We need the back half of a toy robot's head, 100,000 a year. Datum: head centre line (X), floor (Y up), seam with the face shell (Z forward). The head leans 2.5° toward +X on the chest, about (0, 100), and Y runs along its centre line.

- Face shell: outline 134 wide, Y 77 to 184. Screws of 2.6 mm at (-20, 176), (±55, 132), (±48, 89) and (35.5, 171.8); the last also carries a gear 7 thick and 44 across.
- Antenna on X 0: stem 16, flange 21 with its top at Y 182.4, stroke 9 down.
- Ears at X ±69.3, Y 110.7: journal 12 by 4.3 long, flange 16, then a click wheel 15 across.
- Chest: two 9.2 tubes at (±35, 87.4), ending at Z -14, on webs 3.2 thick that pass through the seam at the bottom and reach Z -12.
- Heart: its bearing, a tube 12.4 across, comes up through the same seam at X 2 and ends at Y 80.5.
- Gearbox: reaches Z -6.8 above Y 102, and -16.5 below that. Three screw heads reach -9, at (±33.5, 106) and (18, 143). The rear face of its frame, at Z 8.3, needs a prop at (-6, 82), behind the mouth's knob.
- Inside: speaker 28 by 6.5, under a clamp with a 3 mm foam pad and two screws, and two AA cells (14.5 by 50.5 at most) that are changed without opening the head.

Nothing may pass Z -30. The toy weighs 400 g and falls 850 mm; the antenna is pulled up with 90 N.

So many seats and bosses in one piece, at this volume, call for injection moulding. ABS takes the knocks, with a 2 mm wall.

Depth is the tight size. The cells lie crosswise in a well that opens to the rear. From the gearbox at Z -6.8 come 0.9 of gap, a 1.6 floor, 14.3 of cell, 0.4 of gap and a 2 mm door, which puts the back at Z -26. The well is 55.4 long, so there is room for sprung contacts at both ends, and lips in it hold these contacts. Two windows take the door's tabs, and a boss takes its screw.

A 1.5 mm lip locates the shell in the face shell. Antenna and ears lie in half bearings on the seam, so closing the head traps their flanges without more parts. The screws sit at the bottom of deep wells, in towers 8.4 mm across at their tips. Sockets of 9.4 mm hold the chest's tubes. The speaker sits in a ring behind nineteen 2 mm holes.

CAD program (build123d, mm):

```python
"""Rear shell."""

from functools import cache
from math import atan2, cos, degrees, dist, radians, sin, tan
from build123d import *

WALL, THIN, RIB = 2.0, 1.8, 1.4  # outer wall; walls of the battery well and sockets, antenna's stop; ribs
DRAFT, RIB_DRAFT, PIN_DRAFT, FLANK_DRAFT, SHUT_DRAFT = 1.0, 0.6, 0.55, 2, 3  # walls; ribs; core pins; flanks of shafts that lie in the parting; openings in a seam
PLAY, LEAD_IN = 0.15, 0.5  # on each side of a journal; chamfer at the mouth of a fit
PILOT = 2.1
SCREW_HOLE = 2.9
SCREW_WELL = 5.6
BOSS = 5.8
TOWER = 8.6
KEY_L = 4.2
INSERT_D = 4
INSERT_L = 4
COCK, COCK_Y = 2.5, 100
HEAD_CORNERS, HEAD_SAG = [(65.4, 84.2, 20, 4.5), (57.4, 180.6, 16, 3.7)], 6.7  # x, y, radius, bulge of the next side; bulge of the bottom
HEAD_DRAFT, HEAD_EDGE, BACK_EDGE = 2, 6, 13
FRONT, CROWN_R, CROWN_Y = 28, 1200, 95
BACK = -26
LIP = 1.5
HEAD_SCREWS = [(-20, 176), (-55, 132), (55, 132), (-48, 89), (48, 89)]  # a sixth runs through the yellow gear
JOINT = 7  # where the rear towers meet the front bosses
STROKE = 9
STEM_D = 16
COLLAR_R, COLLAR_TOP = 14.5, 186.5
FLANGE_D, FLANGE_TOP, FLANGE_T = 21, 182.4, 2.5
SHANK_D = 14
STOP_Y = FLANGE_TOP - FLANGE_T - STROKE
YELLOW_GEAR = (35.5, 171.8)
YELLOW_HALF = 3.5
AXLE_END = 4.4
EAR_X = 69.3
EAR_Y = 110.7
EAR_BOSS_R = 13.5
EAR_JOURNAL_D, EAR_JOURNAL_L, EAR_FLANGE_D = 12, 4.3, 16
CLICK_CAP_R = 7.5
CLICK_CAP = 1.6
PAWL_L = 21
PAWL_SPAN = 18
PAWL_BACK = 8
FRAME_Z = 8.3
PROP_X, PROP_Y = (-7, -4.8), (80.3, 83.5)  # a post of the rear shell backs the frame behind the mouth
HEART_X = 2
LOOM_Z = -15
CELL_D, CELL_L, CELL_PITCH, WELL_Y, WELL_L = 14.3, 50.3, 15, 120, 55.4  # IEC LR6
CELL_NUB, CELL_ROOM, CONTACT_GROOVE, LIP_GAP, LIP_H = 1.2, 50.7, 1, 8, 12  # the lips that hold the contacts stop a cell, 50.5 long at most, before its tongues yield
CELL_Z = BACK + WALL + 0.4 + CELL_D / 2
WELL_FLOOR = CELL_Z + CELL_D / 2
WELL_BACK = WELL_FLOOR + 1.6
DOOR_X = (-33, 41)
DOOR_HALF = 17.5
DOOR_SCREW_X = 34.6
DOOR_TABS = (-8, 8)
DOOR_BOSS_D = 9.2
DOOR_SEAT = BACK + 2.5  # under the screw's head
INSERT_Z = DOOR_SEAT + 4.2
TAIL_W = 4
SPEAKER, SPEAKER_D, SPEAKER_H, SPEAKER_SCREW_X = (0, 153.5), 28, 6.5, 20
SPEAKER_Z = BACK + WALL + 1
SPEAKER_TAG_H = 3.6
PAD_T = 3
CLAMP_Z = SPEAKER_Z + SPEAKER_H + PAD_T - 1  # the foam pad is squeezed by a third
CHEST_TOP = 76.7
NECK_SCREWS, LUG_D, LUG_WEB, LUG_ROOT, LUG_FRONT, LUG_BACK, LUG_SOCKET = [(-35, 87.4), (35, 87.4)], 9.2, 3.2, (28.5, 75.4), 12.8, 14, 4
COLLAR_TUBE_D = 12.4
COLLAR_GROOVE = (71.9, 73.6)
COLLAR_END = 80.5
CUT = Mode.SUBTRACT
COCKED = Pos(0, COCK_Y) * Rot(0, 0, -COCK) * Pos(0, -COCK_Y)  # the head's frame within the chest's
ALONG_Y, ALONG_Z = Rot(0, 0, 90), Rot(0, -90, 0) * Rot(90, 0, 0)  # lay a turned shape along Y or Z


def polar(radius, angle, about=(0, 0)):
    return about[0] + radius * cos(radians(angle)), about[1] + radius * sin(radians(angle))


def slope(angle):
    return tan(radians(angle))


def bearing(a, b):
    return degrees(atan2(b[1] - a[1], b[0] - a[0]))


def lug_place(screw):
    """In the head's frame: on a neck screw's axis, with X toward the lug's root on the chest. And how far off that root is."""
    root = tuple((COCKED.inverse() * Pos(LUG_ROOT[0] * screw[0] / abs(screw[0]), LUG_ROOT[1])).position)[:2]
    return Pos(*screw) * Rot(0, 0, bearing(screw, root)), dist(screw, root)


EARS = [Pos(-EAR_X, EAR_Y) * Rot(0, 0, 180), Pos(EAR_X, EAR_Y)]
EAR_WHEEL = -EAR_JOURNAL_L - THIN


def drafted(root, tip, draft, sketch=None):
    """Solids from a sketch (the last one, if none is given) that run from the height root to the height tip, narrowing by the draft."""
    solids = extrude(sketch, amount=abs(tip - root), mode=Mode.PRIVATE).solids()
    if draft:
        solids = [solid.draft(solid.faces() - solid.faces().filter_by(Plane.XY), Plane.XY, draft) for solid in solids]
    return [Pos(0, 0, root) * (solid if tip > root else solid.mirror(Plane.XY)) for solid in solids]


def pad(root, tip, draft=DRAFT, mode=Mode.ADD, at=Location()):
    """Adds the last sketch as a drafted pad, or cuts it as a pocket."""
    add([at * solid for solid in drafted(root, tip, draft)], mode=mode)


def post(places, d, tip, root, mode=Mode.ADD, draft=RIB_DRAFT, at=Location()):
    """Round bosses, or the holes that core pins leave: d across at the tip, wider toward the root."""
    length = abs(tip - root)
    pin = Solid.make_cone(d / 2, d / 2 + length * slope(draft), length) if draft else Solid.make_cylinder(d / 2, length)
    add([at * Pos(x, y, tip) * Rot(180 * (root < tip), 0, 0) * pin for x, y in places], mode=mode)


def pilot(places, mouth, end, mode=Mode.ADD, at=Location()):
    """Holes for tapping screws, which narrow from their mouths."""
    post(places, PILOT - 2 * abs(end - mouth) * slope(PIN_DRAFT), end, mouth, mode, PIN_DRAFT, at)


def rib(xs, ys, tip, root, mode=Mode.ADD, draft=RIB_DRAFT, at=Location()):
    """A rib or a pocket that spans xs and ys at its tip, and is wider toward the root."""
    wide, deep, high = abs(xs[1] - xs[0]), abs(ys[1] - ys[0]), abs(tip - root)
    more = high * slope(draft)
    wedge = Pos(-wide / 2, deep / 2) * Rot(90, 0, 0) * Solid.make_wedge(wide, high, deep, -more, -more, wide + more, deep + more)
    add(at * Pos(sum(xs) / 2, sum(ys) / 2, tip) * Rot(180 * (root < tip), 0, 0) * wedge, mode=mode)


def countersink(places, d, mouth, way, mode=Mode.SUBTRACT, at=Location()):
    """The lead-in of a round hole that runs up (1) or down (-1) from its mouth."""
    post(places, d - 0.2, mouth + way * (LEAD_IN + 0.1), mouth - way * 0.01, mode, 45, at)


def about(middle, width):
    return middle - width / 2, middle + width / 2


def turned(profile, mode=Mode.ADD, at=Location(), rounds=()):
    """A round shape on the X axis from (x, radius) points; rounds: (point's index, fillet radius). Its seam lies on the parting."""
    with BuildSketch() as section:
        Polygon(*dict.fromkeys([(profile[0][0], 0), *profile, (profile[-1][0], 0)]), align=None)
        for index, radius in rounds:
            fillet(section.vertices().sort_by_distance((*profile[index], 0))[0], radius)
    add(at * revolve(section.sketch, Axis.X, mode=Mode.PRIVATE), mode=mode)


def steps(start, *lands):
    """The profile of a stepped shaft: from start, each land is (diameter, where it ends)."""
    ends = [start, *(end for _, end in lands)]
    return [(x, d / 2) for (d, _), a, b in zip(lands, ends, ends[1:]) for x in (a, b)]


def parted(start, *lands):
    """As steps, for a shaft or its room that lies in the parting of its mould: shoulders and ends lean back."""
    ends, radii, profile = [start, *(end for _, end in lands)], [0, *(d / 2 for d, _ in lands), 0], []
    for x, before, after in zip(ends, radii, radii[1:]):
        back = (after - before) * slope(FLANK_DRAFT)
        profile += [(x + min(back, 0), before), (x + max(back, 0), after)]
    return profile


def crown(top, radius, y=0):
    """Cuts the part down to a shallow dome."""
    add(Pos(0, y, top - radius) * Rot(90, 0, 0) * Solid.make_sphere(radius), mode=Mode.INTERSECT)


def top_edges(part):
    return max(part.faces(), key=lambda face: face.center().Z).outer_wire().edges()


def keep_side(side):
    """Keeps what lies before (1) or behind (-1) the seam."""
    split(bisect_by=Plane.XY, keep=Keep.TOP if side > 0 else Keep.BOTTOM)


def outline(corners, sag, inset=0.0):
    """A symmetric outline of arcs with rounded corners, from the corners of its right half; inset moves it inward."""
    ring = [*corners, *((-x, y, r, b) for (x, y, r, _), b in zip(corners[::-1], [*(c[3] for c in corners[-2::-1]), sag]))]
    sides, points = [], []
    for a, b in zip(ring, ring[1:] + ring[:1]):
        chord = Vector(b[:2]) - Vector(a[:2])
        inward, turn = chord.normalized().rotate(Axis.Z, 90), 2 * degrees(atan2(2 * a[3], chord.length))
        sides.append((inward.rotate(Axis.Z, -turn), Vector(a[:2]) + chord / 2 + inward * (inset - a[3]), inward.rotate(Axis.Z, turn)))
    for corner, before, after in zip(ring, sides[-1:] + sides[:-1], sides):
        points.append(Vector(corner[:2]) + (before[2] + after[0]) * (inset / (1 + before[2].dot(after[0]))))
    with BuildSketch() as shape:
        with BuildLine():
            for corner, side, a, b in zip(ring, sides, points, points[1:] + points[:1]):
                ThreePointArc(a, side[1], b) if corner[3] else Line(a, b)
        make_face()
        for corner, point in zip(ring, points):
            fillet(shape.vertices().sort_by_distance(point)[0], corner[2] - inset)
    return shape.sketch


def click_seat(at, root, pawl):
    """The cradle and end stop of a click wheel on the X axis and, in a front shell, the ledges for its pawl."""
    end = -KEY_L - CLICK_CAP
    rib((end + 0.1, -KEY_L - 0.1), about(0, 2 * CLICK_CAP_R + 5), 0, root, at=at)
    rib((end - 4.5, end + 0.5), about(0, RIB), 0, root, at=at)
    if pawl:
        for way in (-1, 1):
            rib((-KEY_L - 0.2, RIB), (way * PAWL_SPAN / 2, way * (PAWL_L / 2 + 1.8)), PAWL_BACK - 2.5, root, at=at)


def click_room(at, journal_d, journal_l, flange_d, wheel, pawl):
    """The room of an ear's or an arm's journal, flange, click wheel and pawl."""
    turned([*parted(wheel - KEY_L - CLICK_CAP - 0.4, (2 * (CLICK_CAP_R + PLAY), wheel - 0.2), (flange_d + 0.8, 0.2 - journal_l), (journal_d + 2 * PLAY, 1))[:-1], (2, 0)], at=at)
    if pawl:
        rib((wheel - KEY_L, wheel), about(0, PAWL_L + 0.3), PAWL_BACK, 1, at=at)


@cache
def head_body(side, inset=0.0):
    """One half of the head, or with an inset the room in it, which runs past the seam."""
    past = WALL if inset else 0
    with BuildPart() as body:
        with BuildSketch():
            add(outline(HEAD_CORNERS, HEAD_SAG, inset - past * slope(HEAD_DRAFT)))
        pad(-past, FRONT + 2 if side > 0 else -BACK - inset, HEAD_DRAFT)
        if side > 0:
            crown(FRONT - inset, CROWN_R - inset, CROWN_Y)
        fillet(top_edges(body), (HEAD_EDGE if side > 0 else BACK_EDGE) - inset)
    return body.part if side > 0 else body.part.mirror(Plane.XY)


def seam_bosses(side):
    """Halves of the antenna's collar and of the ears' bosses."""
    with BuildPart() as bosses:
        turned([(FLANGE_TOP + 0.3, COLLAR_R + 0.6), (COLLAR_TOP - 0.2, COLLAR_R - 2.5), (COLLAR_TOP, STEM_D / 2)], at=ALONG_Y, rounds=[(1, 3)])
        for ear in EARS:
            turned([(-4.2, EAR_BOSS_R + 0.5), (-0.2, EAR_BOSS_R - 1), (0, EAR_JOURNAL_D / 2)], at=ear, rounds=[(1, 1.2)])
        keep_side(side)
    return bosses.part


def seam_ribs(root):
    """The antenna's stop, hung from the roof, and the seats of the ears' click wheels."""
    rib(about(0, FLANGE_D + 3), (STOP_Y - THIN, STOP_Y), 0, root)
    for way in (-1, 1):
        rib(about(way * (FLANGE_D / 2 + 1.4), RIB), (STOP_Y - 1, COLLAR_TOP), 0, root)
    for ear in EARS:
        click_seat(ear * Pos(EAR_WHEEL, 0), root, root > 0)


def seam_openings(side):
    """The room of what passes through the head's seam: antenna, ears, yellow gear, the heart's collar and the chest's lugs."""
    with BuildPart() as openings:
        turned([*parted(STOP_Y - 4, (SHANK_D + 1.3, STOP_Y), (FLANGE_D + 1.1, FLANGE_TOP + 0.2), (STEM_D + 3 * PLAY, COLLAR_TOP + 1))[:-1], (COLLAR_TOP + 2, 0)], at=ALONG_Y)
        for ear in EARS:
            click_room(ear, EAR_JOURNAL_D, EAR_JOURNAL_L, EAR_FLANGE_D, EAR_WHEEL, side > 0)
        rib((YELLOW_GEAR[0] - 20.2, YELLOW_GEAR[0] + 28), (YELLOW_GEAR[1] - 4, YELLOW_GEAR[1] + 20), side * (YELLOW_HALF + 0.6), -side * 2, draft=SHUT_DRAFT)
        turned(steps(COLLAR_GROOVE[1], (COLLAR_TUBE_D + 0.2, COLLAR_END + 2)), at=Pos(HEART_X, 0) * ALONG_Y)
        for place, length in map(lug_place, NECK_SCREWS):
            rib((LUG_D / 2 - 0.4, length + 1), about(0, LUG_WEB + 0.4), side * (LUG_FRONT - 0.6), -side * 2, draft=SHUT_DRAFT, at=place)
    return openings.part


def battery_well(more=0.0):
    """The room for the cells, the door and its screw, as the outside of the rear shell has it."""
    with BuildPart() as well:
        rib(about(0, WELL_L + 2 * more), about(WELL_Y, 2 * CELL_PITCH + 2 * more), WELL_FLOOR + more * 1.6 / THIN, BACK - 1)
        with BuildSketch():
            with Locations((sum(DOOR_X) / 2, WELL_Y)):
                RectangleRounded(DOOR_X[1] - DOOR_X[0] + 0.4 + 2 * more, 2 * (DOOR_HALF + 0.2 + more), 3.2 + more)
        pad(BACK - 1, BACK + WALL + more, 0)
        post([(DOOR_SCREW_X, WELL_Y)], DOOR_BOSS_D + 0.6 + 1.8 * more, DOOR_SEAT + 1.6 + more * 2.6 / THIN, BACK - 1)
    return well.part


def contact_lips():
    """They stand before the edges of the contacts, which slide down behind them. A cell's end meets them 0.2 beyond its place; at plus, its nub passes between."""
    with BuildPart() as lips:
        for x, y in TAILS:
            way, stop = x / abs(x), CELL_ROOM / 2 - CELL_NUB * (x * (y - WELL_Y) < 0)
            for side in (-1, 1):
                rib((way * (stop + 0.13), way * (WELL_L / 2 - CONTACT_GROOVE)), (y + side * LIP_GAP / 2, y + side * (CELL_PITCH / 2 + (0.5 if side * (y - WELL_Y) > 0 else 0.05))), WELL_FLOOR - LIP_H, WELL_FLOOR + 0.5)
    return lips.part


def lead_clip(at, slots, height):
    """A rib of the rear shell across leads that run along X, with slots into which they are pressed."""
    rib(about(0, RIB), (min(slots) - 2.2, max(slots) + 2.2), height + 1.8, BACK, at=at)
    for slot in slots:
        rib(about(0, 3), about(slot, 1), height - 0.6, height + 2, CUT, at=at)


def door_tab_windows():
    with BuildPart() as windows:
        for y in DOOR_TABS:
            rib((DOOR_X[0] - 3.5, DOOR_X[0] + 3.2), about(WELL_Y + y, 6.6), BACK + WALL, BACK + 5)
    return windows.part


def rear_towers():
    """Places of the rear shell's screws, and the heights at which their towers end."""
    return [(HEAD_SCREWS, JOINT), ([YELLOW_GEAR], AXLE_END)]


TAILS = [(way * (WELL_L / 2 - 0.5), WELL_Y + row * CELL_PITCH / 2) for way in (-1, 1) for row in (-1, 1)]
SPEAKER_TAGS = [polar(11.5, angle) for angle in (125, 150)]
CELL_CLIP, CELL_LANES = (151, LOOM_Z + 1), (-26.2, -28.6)  # y and z; x of each lead
SPEAKER_CLIP = (-17, 0.3, SPEAKER_Z + SPEAKER_TAG_H + 0.5)  # x, how far above its tag a lead passes, z
SPEAKER_SCREWS = [(SPEAKER[0] + way * SPEAKER_SCREW_X, SPEAKER[1]) for way in (-1, 1)]


@cache
def make_rear_shell():
    floor, door_screw = BACK + WALL, [(DOOR_SCREW_X, WELL_Y)]
    with BuildPart() as ribs:
        add(battery_well(THIN))
        seam_ribs(BACK)
        post([*HEAD_SCREWS, YELLOW_GEAR], TOWER + 0.4, -YELLOW_HALF - 0.7, BACK)
        post([SPEAKER], SPEAKER_D + 0.3 + 2 * RIB, SPEAKER_Z + 2.5, BACK)
        post(SPEAKER_SCREWS, BOSS, CLAMP_Z, BACK)
        post(door_screw, 2 * INSERT_D + 0.4, INSERT_Z + INSERT_L, BACK)
        rib(PROP_X, (CHEST_TOP, PROP_Y[1]), 0, BACK)
        post(NECK_SCREWS, LUG_D + 2 * THIN + 0.3, LUG_SOCKET - LUG_BACK, BACK)  # sockets for the chest's lugs
        post(NECK_SCREWS, LUG_D + 0.2, -LUG_BACK - 0.1, 0, CUT)
        post(NECK_SCREWS, LUG_D - 1.6, floor, -LUG_BACK, CUT)
        countersink(NECK_SCREWS, LUG_D + 0.3, LUG_SOCKET - LUG_BACK, -1)
        lead_clip(Pos(0, CELL_CLIP[0]) * Rot(0, 0, -90), CELL_LANES, CELL_CLIP[1])
        lead_clip(Pos(SPEAKER_CLIP[0], SPEAKER[1] + SPEAKER_CLIP[1]), [y for _, y in SPEAKER_TAGS], SPEAKER_CLIP[2])
    with BuildPart() as holes:
        for places, end in rear_towers():
            post(places, SCREW_WELL, end - WALL, BACK - 1, draft=0.5)
            post(places, SCREW_HOLE, end - WALL, end, draft=0)
        # Battery well with the contacts' lips, the ridge between the cells, their poles' signs, slots for the contacts' tails, windows for the door's tabs, seat of the insert
        add(battery_well())
        add(contact_lips(), mode=CUT)
        rib(about(0, CELL_L - 8), about(WELL_Y, RIB), WELL_FLOOR - 3.4, WELL_FLOOR + 0.5, CUT)
        for x, y in TAILS:
            for size in [(5, 1), (1, 5)] if x * (y - WELL_Y) < 0 else [(5, 1)]:
                rib(about(0.65 * x, size[0]), about(y, size[1]), WELL_FLOOR + 0.3, WELL_FLOOR - 0.1, draft=0)
            rib(about(x, 1), about(y, TAIL_W + 0.2), WELL_FLOOR, WELL_BACK + 0.1, draft=0)
        add(door_tab_windows())
        turned(steps(DOOR_SEAT, (6.6, DOOR_SEAT + 2.4), (3.4, INSERT_Z), (INSERT_D, INSERT_Z + INSERT_L + 0.5)), at=Pos(DOOR_SCREW_X, WELL_Y) * ALONG_Z)
        # Speaker seat and grille
        turned(steps(floor, (SPEAKER_D - 3, SPEAKER_Z), (SPEAKER_D + 0.3, SPEAKER_Z + 3)), at=Pos(*SPEAKER) * ALONG_Z)
        post([SPEAKER, *(polar(r, 360 * k / n, SPEAKER) for r, n in ((4.8, 6), (9.6, 12)) for k in range(n))], 2, BACK - 1, floor + 0.5, draft=0)
        pilot(SPEAKER_SCREWS, CLAMP_Z, floor)
    with BuildPart() as shell:
        add(head_body(-1))
        add(seam_bosses(-1))
        with BuildSketch():
            add(outline(HEAD_CORNERS, HEAD_SAG, WALL / 2 + 0.05))
        pad(0, LIP, HEAD_DRAFT)
        chamfer(top_edges(shell), 0.35)
        rib(about(0, FLANGE_D + 4.8), (STOP_Y, COLLAR_TOP + 2), 0, LIP + 1, CUT, SHUT_DRAFT)  # the lip stops short of the antenna's ribs
        add(head_body(-1, WALL) - ribs.part, mode=CUT)
        add(seam_openings(-1), mode=CUT)
        for places, end in rear_towers():
            post(places, TOWER - 0.2, end, -YELLOW_HALF - 1)
        rib((PROP_X[0] + 0.1, PROP_X[1] - 0.1), (PROP_Y[0], PROP_Y[1] - 0.1), FRAME_Z - 0.2, 0)
        add(holes.part, mode=CUT)
    return shell.part


result = make_rear_shell()
```
